Twelve coils, each on its own tooth, drive a 48 V servo motor. Radii are from the shaft's axis, heights from the middle of the stack.

- The tooth is 4.3 mm wide and the stack 40 mm long. The slot is usable from radius 17.7, at the tooth's widened tip, to 25.4 at its root. Its insulation is up to 0.2 mm thick.
- Plastic pads at both ends, 1.8 mm high, have edges rounded to 0.75 mm.
- The motor's voltage calls for 25 turns. Resistance when cold: 0.15 Ω at most. Rated current: 5.1 A.
- Neighbouring teeth stand 30° apart. At least 1.8 mm stays free between coils for tooling.
- Both leads leave at one end, at radius 25.5, up 0.75 mm grooves in the plastic and through 1.3 mm holes in a board that lies 24.2 to 25.4 mm from the middle.
- Winding temperature 130 °C; 240,000 coils a year.

The slot's length sets the layers. Ten wires at a pitch of 0.71 mm fill it from tip to root, so 25 turns lie as ten, nine and six. The short third layer lies toward the root, where the slot is widest, and 2.0 mm stays free between neighbours. That lets a needle 1.5 mm wide wind the wire straight onto the tooth.

The copper is 0.65 mm, or 0.7 over its class H enamel. About 2.5 m of it gives 0.0172 × 2.5 / 0.332 = 0.13 Ω. At 5.1 A that is 15 A/mm², which the coil stands only while the stack carries its heat away. Varnish fixes the turns and fills gaps.

Each layer lies in the grooves of the one below and bends 0.4 mm wider at the corners. The wire starts at the root. It finishes nearer the tip, and its end runs back out along the end turns, so that both leads rise at radius 25.5. They stand 0.4 mm out of the board for soldering.

The part in CadQuery (millimetres):

```python
"""Stator coil."""

import math
import cadquery as cq

SHEET = 0.5
SHEETS = 80
STACK = SHEET * SHEETS  # the stack is gauged to this length within half a sheet, by a sheet more or less
TOOTH_W = 4.3
SHOE = 17.7
COAT_ROOM = 0.2
INSULATOR_H = 4.2
PAD_H = 1.8
PAD_R = 0.75
LINK_BOARD_T = 1.2
WIRE_D = 0.7
WIRE_PITCH = 0.71
WIRE_GAP = 0.02
LAYER_TURNS, LAYER_BEND = (10, 9, 6), 0.4  # each layer bends that much wider than the one below
LAYER_STEP = WIRE_PITCH * math.sqrt(3) / 2  # each lies in the grooves of the one below
COIL_U, COIL_V = SHOE + COAT_ROOM + WIRE_GAP + WIRE_D / 2, TOOTH_W / 2 + COAT_ROOM + WIRE_GAP + WIRE_D / 2  # the innermost wire: along and across its tooth
LEAD_R = 25.5
LEAD_BEND = 1
LEAD_OUT = 0.4
LEAD_STEP = (1.35, 1.15)  # the start lead steps from the slot into its groove: that far from the stack, and over that length
COIL_ENDS = [(math.sqrt(LEAD_R**2 - v**2), v) for v in (-COIL_V, COIL_V + 2 * LAYER_STEP)]  # start and finish


def coil_corners():
    """The wire's path round a tooth that lies along +x, as (corner, radius): one layer inward, one outward and one inward again."""
    first, second, third = LAYER_TURNS
    end, tip = STACK / 2 + PAD_H + WIRE_GAP + WIRE_D / 2, STACK / 2 + INSULATOR_H + LINK_BOARD_T + LEAD_OUT

    def corner(layer, place, side, way, level):
        return (COIL_U + place * WIRE_PITCH, side * (COIL_V + layer * LAYER_STEP), way * (end + level * WIRE_PITCH)), PAD_R + 0.05 + WIRE_D / 2 + layer * LAYER_BEND

    # each turn's layer, and its place on the way to the front and on the way back
    turns = [(0, k, k) for k in reversed(range(first))] + [(1, k + 0.5, k + 0.5) for k in range(second)] + [(2, second - 1 - k, second - 2 - k) for k in range(third)]
    (start_u, start_v), (finish_u, finish_v), step = *COIL_ENDS, STACK / 2 + LEAD_STEP[0]
    corners = [((start_u, start_v, tip), 0), ((start_u, start_v, step + LEAD_STEP[1]), LEAD_BEND), ((COIL_U + (first - 1) * WIRE_PITCH, start_v, step), LEAD_BEND)]
    for k, (layer, down, up) in enumerate(turns):
        corners += [corner(layer, down, -1, -1, layer), corner(layer, up, 1, -1, layer)]
        for next_layer, next_down, _ in turns[k + 1:k + 2]:
            level = next_layer + (k == first)  # the second layer's first turn climbs over the step up from the first
            corners += [corner(layer, up, 1, 1, level), corner(next_layer, next_down, -1, 1, level)]
    last, _ = corner(layer, up, 1, 1, layer)
    corners += [(last, LEAD_BEND), ((finish_u, finish_v, last[2]), LEAD_BEND), ((finish_u, finish_v, tip), 0)]
    return [(cq.Vector(p), r) for p, r in corners]


corners = coil_corners()
at = start = corners[0][0]
edges = []
for (before, _), (corner, radius), (after, _) in zip(corners, corners[1:], corners[2:]):
    way, on = (corner - before).normalized(), (after - corner).normalized()
    set_back = radius * math.tan(way.getAngle(on) / 2)
    bend = corner - way * set_back
    edges.append(cq.Edge.makeLine(at, bend))
    at = corner + on * set_back
    edges.append(cq.Edge.makeTangentArc(bend, way, at))
edges.append(cq.Edge.makeLine(at, corners[-1][0]))
path = cq.Wire.assembleEdges(edges)

result = (
    cq.Workplane(cq.Plane(origin=start, xDir=(1, 0, 0), normal=(0, 0, -1)))
    .circle(WIRE_D / 2)
    .sweep(path, transition="transformed")
)
```
